The hollow stem under a wafer electrode is open to room air at its foot, and a removable cover there must keep hands off the live RF rod inside and carry the electrode's connections. On the stem's axis, the face above has a hole of 148 and four M4 threads on a circle of 160 at 45°, while four M6 threads on a circle of 220 stay free for the host's matcher; with x toward the pump, the cover takes a 7-16 jack at x 22, with a neck of 16, a flange 32 square and M3 screws at 12.35 each way, M14 x 1 glands at y 24 and -24 for oil tubes of 8, an M8 x 1 gland at x -12 for a helium tube of 4, and a 1/4-36 fibre coupler at x -42. It comes off downward with the tubes left in place, and 30 are made a year.

Everything here passes straight through one flat cover, so it is a disc cut by laser from 6061 plate, then drilled, tapped and tumbled. It stays bare, since the jack's RF current returns through it. It has room air on both sides and needs no seal.

The disc is 174 across. It overlaps the stem's hole by 13 all round, which closes the way to the live rod, and stays 20 short of the matcher's threads. Four screws hold it, so it takes a tool to open.

At 6 thick the plate gives the M14 x 1 and M8 x 1 glands six turns of thread and the jack's M3 screws twelve, without nuts on the far side.

The glands are bored through. With their cap nuts slackened, the plate slides down over the oil and helium tubes, and the jack comes away with it. The jack's hole is 20, which leaves 2 round its neck, and the jack's own flange covers it.

The part in CadQuery (millimetres):

```python
"""Service plate."""

import math
import cadquery as cq


def circle_of(d, count, start=0):
    return [(d / 2 * math.cos(a), d / 2 * math.sin(a)) for a in (math.radians(start + 360 * k / count) for k in range(count))]


def corners(x, y):
    return [(-x, -y), (x, -y), (x, y), (-x, y)]


def pair(y, x=0):
    return [(x, -y), (x, y)]


CLEARANCE = {3: 3.4, 4: 4.5, 5: 5.5, 6: 6.6, 8: 9}
JACK_SCREWS = corners(12.35, 12.35)
SERVICE_SCREWS = circle_of(160, 4, 45)
SERVICE_T = 6
OIL_R = 24
OIL_PORTS = pair(OIL_R)
GLAND_THREAD = (14, 1)
HELIUM_X = -12
HELIUM_GLAND = (8, 1)
SERVICE_D = 174
JACK_HOLE = 20
BIAS_X = 22
COUPLER_X = -42
SMA_THREAD = (6.35, 0.706)


plate = (
    cq.Workplane("XY")
    .circle(SERVICE_D / 2)
    .extrude(SERVICE_T)
    .faces(">Z")
    .workplane(origin=(0, 0, 0))
    .pushPoints([(BIAS_X, 0)])
    .hole(JACK_HOLE)
    .pushPoints(SERVICE_SCREWS)
    .hole(CLEARANCE[4])
    # Tapped holes, drawn at the thread's major diameter.
    .pushPoints(OIL_PORTS)
    .hole(GLAND_THREAD[0])
    .pushPoints([(COUPLER_X, 0)])
    .hole(SMA_THREAD[0])
    .pushPoints([(HELIUM_X, 0)])
    .hole(HELIUM_GLAND[0])
    .pushPoints([(BIAS_X + x, y) for x, y in JACK_SCREWS])
    .hole(3)
)

result = plate
```
